- Joins a small motor's rotor to a fan wheel that hangs in wet fumes of up to 160 °C. All heights are from the wheel's end.
- Fan wheel: 0.15 kg, centre of mass 1.5 mm below the datum. Its hub, 5 mm bore, covers 0.5 to 13.7 and needs a stop at 13.7. An M4 set screw bears at 4.5.
- Cooling wheel: its bush, 5.97 mm bore, is pressed on at 30.5 to 34.5, from below.
- Ball bearings, 6 mm bore: 34.5 to 40.5 and 72.5 to 78.5, slid on.
- Rotor sheets: 45.5 to 65.5, punched hole 6.00 to 6.053 mm, held by the shaft alone.
- Duty: 0.02 N m, about 2,450 rpm.
- 200,000 a year.

Wet fumes rule out plain steel, so the shaft is stainless steel 420, ground to one diameter of 5.99 mm. Both bearings slide on, and the bush still grips.

A straight knurl raises the rotor's seat to 6.09 mm, more than the widest punched hole, and so the press fit alone can drive the wheel. The wheel's end is turned to 4.98 mm, and the shoulder this leaves sets the wheel's height.

The set screw bears on a milled flat, 5 mm long. It ends 2 mm short of the tip, so a slack screw catches on the full diameter and the wheel can't drop off.

Torque stresses the 5 mm end by about 1 MPa at the flat; stiffness matters more. With the wheel 39 mm below the lower bearing, the shaft gives about 330 N/mm there. The wheel then resonates near 230 Hz, far above the 41 Hz of running. The length is 81 mm, with chamfered ends.

CAD program (CadQuery, mm):

```python
"""Shaft."""

import cadquery as cq

SHEET, SHEETS = 0.5, 40
STATOR_Z = 85.5
SHAFT_D, SHAFT_Z, SHAFT_L = 6, 40, 81  # its lower end
JOURNAL, KNURL_D = 5.99, 6.09  # g6 all along, so both bearings slide on; a straight knurl raises it past the rotor's widest punched hole
END_D = 4.98
FLAT_L, FLAT_X = 5, 2  # the flat ends short of the tip, so a slack set screw can't drop the impeller
PLATE_Z = 54.5
PLATE_T = 0.6
DISH_H = 2
SET_SCREW_Z = -8
STAKE_H = 0.6
STACK = SHEET * SHEETS
HUB_Z = PLATE_Z - DISH_H
FLAT_Z, END_L = HUB_Z + SET_SCREW_Z - SHAFT_Z, HUB_Z + PLATE_T + STAKE_H - SHAFT_Z

end, r, knurl, low = END_D / 2, JOURNAL / 2, KNURL_D / 2, STATOR_Z - SHAFT_Z
shaft = (
    cq.Workplane("XZ")
    .polyline([(0, 0), (end - 0.4, 0), (end, 0.4), (end, END_L), (r, END_L), (r, low), (knurl, low), (knurl, low + STACK),
               (r, low + STACK), (r, SHAFT_L - 0.4), (r - 0.4, SHAFT_L), (0, SHAFT_L)])
    .close()
    .revolve(360, (0, 0), (0, 1))
)
flat = cq.Workplane("XY").box(2, SHAFT_D, FLAT_L).translate((FLAT_X + 1, 0, FLAT_Z))

result = shaft.cut(flat)
```
